- Joins a handle to the two copper blades of a knife switch. 15,000 a year.
- Datum: blade pivot; first figure along the blades, second towards the front.
- The blades reach 105.5 along and 20 either side of the axis. The gap between them at the pins is 5.6 to 6.
- Two pins join lever and blades at (40, 10) and (56, 10). Their barrel in the lever is 8.
- Two spring clips of 3 mm wire pass through the lever at (81.5, 26) and (97.5, 26).
- Closed stop: the front edge of a fixed tongue at 16 forward, from 93.5 to 107.5 along.
- The handle's base centre is at (160.5, 51), 15 to one side of the blades' mid-plane. Its axis leans 19° forward, and an M8 screw enters from below.
- A fitter may pull 343 N square to the handle, 57.5 above its base.

The pull bends the lever in its own plane, so a flat plate on edge is the right shape. At the upper pin the moment is about 58 Nm. A section 33 × 4, less the 8 mm pin hole, sees about 117 MPa, and S355 has ample reserve.

Four millimetres also leaves at least 1.6 of room in all between the blades at the pins. The back edge runs at 16.1 forward, where it meets the tongue as the closed stop.

The handle sits to one side, so the arm, 32 wide, ends in a tab bent square to the handle's axis. The pull twists that tab: 3 × 19,723 / (32 × 4²) = 116 MPa in shear. A V-shaped gusset pressed into the bend stiffens it.

The outline is blanked first, and a second die forms the tab. The clip holes are 5 mm, so the bent wire can be fed through.

CAD program (OpenSCAD, mm):

```openscad
// Lever. x runs along the blades and y towards the front; the blade pivot is at (-47.5, 106).

$fn = 96;
eps = 0.01;

BLOCK_FRONT = 56;
BEND_R = 4.5;
STEEL_R = 2;
BAR_T = 6;
BAR_FRONT = BLOCK_FRONT + BAR_T;
CONTACT_H = 60;
PINS = [[-7.5, 116], [8.5, 116]];
PIN_BARREL = 8;
CLIP_UPS = [34, 50];
CLIP_OUT = 132;
CLIP_HOLE = 5;
LEVER_T = 4;
LEVER_BACK = BAR_FRONT + CONTACT_H + 0.1;  // its back edge on the tongue is the closed stop
LEVER_FRONT = 159;
TAIL_END = -16.5;
TAIL_FRONT = 140;
FRONT_RAMP = [15, 39];
TAIL_BACK = 107;  // between the blades
BACK_RAMP = [28, 34];
LEVER_TAIL = [[FRONT_RAMP[1], LEVER_FRONT], [FRONT_RAMP[0], TAIL_FRONT], [TAIL_END, TAIL_FRONT],
              [TAIL_END, TAIL_BACK], [BACK_RAMP[0], TAIL_BACK], [BACK_RAMP[1], LEVER_BACK]];
HANDLE_AT = [113, 157];
TILT = 19;
ARM_W = 32;
TAB_L = 28;
HANDLE_X = 15;
VEE_AT = 20;  // gusset pressed into the tab's bend
VEE_SLOPE = 16;
VEE_FLANK = 30;
VEE_R = 1;
M8_HOLE = 8.4;

// A point of the lever, from the handle's seat along and across its axis.
function arm(along, across) =
    HANDLE_AT + [along * cos(TILT) - across * sin(TILT),
                 along * sin(TILT) + across * cos(TILT)];

// Where the arm's edge at across meets the lever's edge at out.
function elbow(across, out) = arm((out - arm(0, across)[1]) / sin(TILT), across);

// The lever's corners, with its arm ending at reach from the handle's seat.
function lever_outline(reach) =
    let (half = ARM_W / 2)
    concat(LEVER_TAIL, [elbow(-half, LEVER_BACK), arm(reach, -half),
                        arm(reach, half), elbow(half, LEVER_FRONT)]);

// Rounds all corners, inner and outer, to r.
module rounded(r) {
    offset(r = -r) offset(delta = r)
        offset(r = r) offset(delta = -r)
            children();
}

// Places children at the handle's seat, with x along the arm.
module at_handle() {
    translate(HANDLE_AT) rotate(TILT) children();
}

// The room within the lever's bend and gusset, out to skin beyond their inner face.
module lever_fold(skin, size = 200) {
    end = skin - LEVER_T;
    low = LEVER_T / 2 - skin;
    bend = BEND_R + skin;
    crest = VEE_R + LEVER_T - skin;
    peak = crest / cos(VEE_FLANK) - VEE_R;
    foot = peak - ARM_W * tan(VEE_FLANK);

    at_handle() difference() {
        rotate([90, 0, 0])
            linear_extrude(size / 2, center = true)
                hull() {
                    translate([end - bend, low + bend]) circle(bend);
                    translate([end - size, low]) square([size - bend, size / 4]);
                    translate([end - size, low + bend]) square([size, size / 4 - bend]);
                }
        translate([-VEE_AT, 0, -LEVER_T / 2])
            rotate([0, -VEE_SLOPE, 0])
                rotate([90, 0, 90])
                    linear_extrude(4 * VEE_AT, center = true)
                        hull() {
                            translate([0, -VEE_R]) circle(crest);
                            polygon([[-ARM_W, foot], [ARM_W, foot], [0, -VEE_R]]);
                        }
    }
}

module lever() {
    difference() {
        intersection() {
            linear_extrude(2 * TAB_L, center = true)
                difference() {
                    rounded(STEEL_R) polygon(lever_outline(LEVER_T));
                    for (pin = PINS)
                        translate(pin) circle(PIN_BARREL / 2);
                    for (up = CLIP_UPS)
                        translate([up, CLIP_OUT]) circle(CLIP_HOLE / 2);
                }
            lever_fold(LEVER_T);
        }
        lever_fold(0);
        at_handle()
            translate([-LEVER_T - eps, 0, HANDLE_X])
                rotate([0, 90, 0])
                    cylinder(h = LEVER_T + 2 * eps, r = M8_HOLE / 2);
    }
}

lever();
```
